- Heights are from the bench on which the dish stands.
- The dish below has a round rim at 10 mm, 35 mm outside and 33.6 mm inside, its edges rounded by 0.25 mm. Its inner partitions end at 8.5 mm.
- Job: keep dust off four cell cultures yet let incubator gas in, through an opening 0.2 to 0.5 mm high. Microscope light passes down through the middle 21 mm.
- It lifts off and goes on one-handed, at any angle, without a catch.
- Another dish stands on top, on a foot ring 32 mm in mean diameter, 0.6 mm wide and 0.25 mm high. Above that ring its wall is 34.8 mm across. It may shift 0.5 mm from the lid's centre.
- Room: 45 mm across, from 5 to 13 mm high.
- A finger presses the middle with 10 N.
- 4 to 40 °C, ethanol wipes; 500,000 a year.

Gas must enter all round while the lid simply rests in place, so it stands on three lugs, which sit steady even on an uneven rim. They are 0.3 mm high, and that height is the vent. Each runs from 15.8 mm radius out into the skirt, so it still crosses the rim when the lid is pushed fully to one side.

The skirt is 37.2 mm inside at its edge and flares by 7°. This guides the lid over the 35 mm rim and releases it from the mould.

On top, a bead of 35.3 mm bore surrounds the next dish with about 0.3 mm of play. It is 0.5 mm high, because the first 0.25 mm only passes the foot ring.

Clear medical polystyrene lets the light through. Injection moulding forms the lugs below and the bead above in one shot. The gate pip stands in a 7 mm gap in the bead, outside both the light path and the stacked dish. The top is 0.9 mm thick; its stiffness under the finger is to be tested.

The part in OpenSCAD (millimetres):

```openscad
// Lid. Its zero height is the skirt's edge, 7.2 mm above the bench when the lid rests on the dish.

$fn = 96;

RIM_R = 0.25;
LID_D = 38.8;  // at the skirt's edge
LID_H = 4.0;
LID_TOP = 0.9;
SKIRT_WALL = 0.8;
SKIRT_FLARE = 7.0;
SHOULDER_R = 0.5;
CEILING_R = 0.4;
BEAD_D = 36.0;  // the next dish of a stack stands inside it
BEAD_W = 0.7;
BEAD_H = 0.5;  // twice the foot ring, to reach that dish's wall
BEAD_R = 0.2;
LUGS = 3;
LUG_W = 0.9;
LUG_FROM = 15.8;  // radius of a lug's inner end
VENT = 0.3;  // the lugs' height
GATE_GAP = 7.0;
LID_GATE = [0, -18.05];
LID_GATE_D = BEAD_W;
PIP_DRAFT = 3.0;
DETAIL_DRAFT = 10.0;
CEILING = LID_H - LID_TOP;
RING_FN = 360;  // facets of the large diameters
EPS = 0.01;

mouth_r = LID_D / 2 - SKIRT_WALL;

// How far a face at this angle to the upright moves over this height.
function lean(height, angle) = height * tan(angle);

function unit(v) = v / norm(v);

// Arc of radius r that rounds corner p, on the way from a to b.
function rounded(a, p, b, r, steps = 12) =
    let (
        u = unit(a - p),
        v = unit(b - p),
        half = acos(u * v) / 2,
        centre = p + unit(u + v) * r / sin(half),
        from = p + u * r / tan(half) - centre,
        start = atan2(from[1], from[0]),
        sweep = -sign(cross(u, v)) * (180 - 2 * half)
    )
    [for (i = [0:steps])
        centre + r * [cos(start + sweep * i / steps), sin(start + sweep * i / steps)]];

// Top and flaring skirt
module skirt() {
    mouth = [mouth_r, 0];
    edge = [LID_D / 2, 0];
    shoulder = [LID_D / 2 - lean(LID_H, SKIRT_FLARE), LID_H];
    top = [0, LID_H];
    under = [0, CEILING];
    corner = [mouth_r - lean(CEILING, SKIRT_FLARE), CEILING];

    rotate_extrude($fn = RING_FN)
        polygon(concat(
            rounded(corner, mouth, edge, RIM_R),
            rounded(mouth, edge, shoulder, RIM_R),
            rounded(edge, shoulder, top, SHOULDER_R),
            [top, under],
            rounded(under, corner, mouth, CEILING_R)
        ));
}

// Half of the bead's section, from its centreline outwards.
module bead_half(width) {
    foot = [width / 2 + lean(EPS, DETAIL_DRAFT), -EPS];
    crest = [width / 2 - lean(BEAD_H, DETAIL_DRAFT), BEAD_H];
    middle = [0, BEAD_H];

    polygon(concat(
        [[0, -EPS], foot],
        rounded(foot, crest, middle, BEAD_R),
        [middle]
    ));
}

// A narrow ring with round ends, open at the gate.
module open_ring(diameter, width, gate) {
    half_gap = asin((GATE_GAP + width) / diameter);
    start = atan2(gate[1], gate[0]) + half_gap;
    sweep = 360 - 2 * half_gap;

    rotate([0, 0, start])
        rotate_extrude(angle = sweep, $fn = RING_FN)
            translate([diameter / 2, 0]) {
                bead_half(width);
                mirror([1, 0]) bead_half(width);
            }
    for (a = [start, start + sweep])
        rotate([0, 0, a])
            translate([diameter / 2, 0, 0])
                rotate_extrude()
                    bead_half(width);
}

// A slot along x, tapering downwards from the ceiling.
module lug() {
    hull()
        for (x = [LUG_FROM + LUG_W / 2, mouth_r - LUG_W / 2])
            translate([x, 0, CEILING - VENT])
                cylinder(
                    h = VENT + EPS,
                    r1 = LUG_W / 2 - lean(VENT, DETAIL_DRAFT),
                    r2 = LUG_W / 2 + lean(EPS, DETAIL_DRAFT)
                );
}

union() {
    skirt();

    // Stacking bead
    translate([0, 0, LID_H])
        open_ring(BEAD_D, BEAD_W, LID_GATE);

    // Vent lugs: they run out into the skirt and land on the dish's rim
    for (i = [0:LUGS - 1])
        rotate([0, 0, -90 + i * 360 / LUGS])
            lug();

    // Gate pip, level with the bead
    translate([LID_GATE[0], LID_GATE[1], LID_H - EPS])
        cylinder(
            h = BEAD_H + EPS,
            r1 = LID_GATE_D / 2 + lean(BEAD_H + EPS, PIP_DRAFT),
            r2 = LID_GATE_D / 2
        );
}
```
